This rod ties the front axle of a small radio-controlled rock crawler to the chassis, low down where rocks strike it. At each end it carries a moulded ball eye on an M2.5 stud that reaches 5 mm into the rod. Take the axle's ball centre as datum: the chassis ball centre is 56.4 mm away, nearly level with it. The end face of each eye lies 10.5 mm from its ball centre, on the line along which the rod leaves that ball. Leave as much room for rocks under the axle half of the rod as you sensibly can. With a wheel jammed at full torque, one rod may see 160 N along the line between the balls, push or pull. It lives outdoors, in grit and damp. We need 6,000 a year.

Rocks and damp call for solid stainless bar, so I use 4 mm 304, polished. That leaves 0.75 mm of wall round an M2.5 thread. To gain room underneath I bend the rod upward once, 20 mm from the axle's ball and 2.8 mm above the line between the balls. The bend is about 12° on a 12 mm radius. The short leg keeps 8.4 mm straight, enough for the 5.8 mm thread and its drill point, so the hole never enters the bend.

The offset costs bending stress. The weakest place is the inner end of the short leg's thread, about 2.3 mm off the line of force. There 160 N gives some 68 MPa in bending and 21 MPa direct, 89 MPa together, against a yield of about 205 MPa. Both ends are tapped alike.

The model, in FreeCAD:

```python
"""Front lower link."""

import math
import FreeCAD as App
import Part
from FreeCAD import Vector

WHEELBASE = 168
TYRE_R = 31
RAKE = 2.5  # the chassis stands nose down
SKID_AT = (-11, 42)
SKID_ANGLE = 10
SKID_SCREW = 5.85
BALL_W = 6
END_LENGTH = 10.5
LINK_D, LINK_BEND_R, LINK_THREAD = 4, 12, 5.8
SKID_BALL_Y = 10.5
LINK_BENDS = {"Front lower link": (20, 2.8)}  # from the axle's ball: along, rise
PORTAL_M = 0.5
Z_UPPER = 14
Z_LOWER = 21
PORTAL_DROP = PORTAL_M * (Z_UPPER + Z_LOWER) / 2
AXLE_Z = TYRE_R + PORTAL_DROP
LUG_X, LUG_Y, LUG_T = 11, 19, 4


def tapped(d, pitch, depth, at, way):
    """A blind thread, drilled three pitches deeper."""
    way = Vector(way).normalize()
    core, end = (d - pitch) / 2, depth + 3 * pitch
    thread = Part.makeCylinder(d / 2, depth, at, way)
    drill = Part.makeCylinder(core, end - depth, at + way * depth, way)
    point = Part.makeCone(core, 0, 0.6 * core, at + way * end, way)
    return thread.fuse([drill, point])


def link_path(name):
    """A bent link in its plane, the axle's ball at the origin and the frame's on +x: its two ends and its knee."""
    knee, far = Vector(*LINK_BENDS[name], 0), Vector(link_span(), 0, 0)
    return Vector(knee).normalize() * END_LENGTH, knee, far + (knee - far).normalize() * END_LENGTH


def link_span():
    on_axle, on_frame = link_balls(1)
    return (on_frame - on_axle).Length


Y = Vector(0, 1, 0)
CHASSIS = App.Placement(Vector(SKID_AT[0], 0, SKID_AT[1]), App.Rotation(Y, -RAKE))
SKID = CHASSIS * App.Placement(Vector(0, 0, 0), App.Rotation(Y, -SKID_ANGLE))


def link_balls(side):
    on_axle = Vector(-WHEELBASE / 2 + LUG_X, side * (LUG_Y - (LUG_T + BALL_W) / 2), AXLE_Z)
    return on_axle, SKID.multVec(Vector(-SKID_SCREW, side * SKID_BALL_Y, 0))


name = "Front lower link"

start, knee, end = link_path(name)

# The bend's arc, tangent to both straights
a, b = (start - knee).normalize(), (end - knee).normalize()
half, inward = a.getAngle(b) / 2, (a + b).normalize()
trim = LINK_BEND_R / math.tan(half)
bend_start, bend_end = knee + a * trim, knee + b * trim
middle = knee + inward * (LINK_BEND_R / math.sin(half) - LINK_BEND_R)

path = Part.Wire([
    Part.LineSegment(start, bend_start).toShape(),
    Part.Arc(bend_start, middle, bend_end).toShape(),
    Part.LineSegment(bend_end, end).toShape(),
])
section = Part.Wire([Part.Circle(start, knee - start, LINK_D / 2).toShape()])
link = path.makePipeShell([section], True, False)
for tip in (start, end):
    link = link.cut(tapped(2.5, 0.45, LINK_THREAD, tip, knee - tip))

result = link
Part.show(result)
```
